Both ends of a toothed belt lie in a grooved jaw under a carriage. Design the upper half that shuts on them.

Datum: the jaw's middle and its flat top face.
- The jaw is 180 × 80 mm. Its toothed strip, 50 mm wide, rises 4.15 mm above the face, and the belt's back adds 2.3 mm. The belt wants 0.3 mm of squeeze.
- The carriage plate's seat is 9 mm above the face.
- Twelve M6 screws come down through the plate into the jaw at x ±25, ±55 and ±82.5, y ±34. M4 threads wait at x ±69, y ±34.
- The plate has 5.05 mm holes at x ±40, y ±34 for locating pins that are drawn out from above.

The belt must be held before the plate goes on. One end pulls with up to 8.3 kN; 4.3 kN net passes into the plate. 150 a year.

The space sets the thickness: 9 mm, from jaw to carriage plate. A channel 51 mm wide and 6.15 mm deep goes over the toothed strip. It leaves 2 mm for the belt's 2.3 mm back, so the squeeze is right once the two halves touch, however hard the screws are turned. The 2.85 mm roof is thin, but the carriage plate lies on it.

Four M4 screws, sunk below the top, close the clamp in the open, before the plate is there. The twelve M6 screws pass through plain holes. At some 9 kN each and a friction of 0.15 they hold 16 kN, against 4.3 kN of thrust.

The pins only locate. They are tight in this part, in 4.98 mm holes, and free in the plate. The saddle is milled from 6061-T6, channel and holes from below in one set-up, then turned over, faced to thickness and counterbored for the M4 heads. It is left bare.

The part in build123d (millimetres):

```python
"""Clamp saddle. x and y run from the jaw's middle; the jaw's flat top face is z = 118."""

from build123d import *

def grid(xs, ys):
    return [(x, y) for x in xs for y in ys]


def both(*sizes):
    return sorted(sign * size for size in sizes for sign in (-1, 1))


CLEARANCE = {4: 4.5, 6: 6.6, 8: 9.0, 10: 11.0}
COUNTERBORE = {4: (8, 4.2), 6: (11, 6.5), 8: (14, 8.2)}  # diameter, depth
BELT_BACK = 2.3
PULLEY_D = 87.3
PLATE_H = 138
HEAD = 119
AXIS_Z = PLATE_H - HEAD / 2
CLAMP_L = 180
CLAMP_W = 80
CLAMP_CORNER = 5
CLAMP_TOP = 127
CLAMP_SEAM = 118
CLAMP_ROW = 34
CLAMP_SCREWS = grid(both(25, 55, 82.5), both(CLAMP_ROW))
CLOSING_SCREWS, CLOSING_BORE = grid(both(69), both(CLAMP_ROW)), (8, 4.5)
CLAMP_PINS = grid(both(40), both(CLAMP_ROW))
PIN_D = 5
PIN_PRESS = 0.02
LAND_Z = AXIS_Z + PULLEY_D / 2
SADDLE_CHANNEL_W = 51
BELT_SQUEEZE = 0.3  # with the saddle seated on the jaw
SADDLE_ROOF = LAND_Z + BELT_BACK - BELT_SQUEEZE


def counterbored(size, bore=None):
    """A cap screw's through hole at each current location."""
    diameter, depth = bore or COUNTERBORE[size]
    CounterBoreHole(CLEARANCE[size] / 2, diameter / 2, depth)


def rounded(corners):
    """A face through corners (x, y) or (x, y, radius)."""
    face = Face(Wire.make_polygon([corner[:2] for corner in corners]))
    for x, y, radius in (corner for corner in corners if len(corner) == 3):
        face = face.fillet_2d(radius, [face.vertices().sort_by_distance((x, y, 0))[0]])
    return face if face.normal_at().Z > 0 else -face


def symmetric(half):
    """The corners of an outline from its right half."""
    return half + [(-x, *rest) for x, *rest in reversed(half)]


def clamp_outline():
    x, y = CLAMP_L / 2, CLAMP_W / 2
    return symmetric([(x - CLAMP_CORNER, -y), (x, CLAMP_CORNER - y), (x, y - CLAMP_CORNER), (x - CLAMP_CORNER, y)])


with BuildPart() as saddle:
    with BuildSketch(Plane.XY.offset(CLAMP_SEAM)):
        add(rounded(clamp_outline()))
    extrude(amount=CLAMP_TOP - CLAMP_SEAM)
    Box(CLAMP_L, SADDLE_CHANNEL_W, SADDLE_ROOF, align=(Align.CENTER, Align.CENTER, Align.MIN), mode=Mode.SUBTRACT)
    with Locations((0, 0, CLAMP_TOP)):
        with Locations(CLAMP_SCREWS):
            Hole(CLEARANCE[6] / 2)
        with Locations(CLOSING_SCREWS):
            counterbored(4, CLOSING_BORE)
        with Locations(CLAMP_PINS):
            Hole((PIN_D - PIN_PRESS) / 2)

result = saddle.part
```
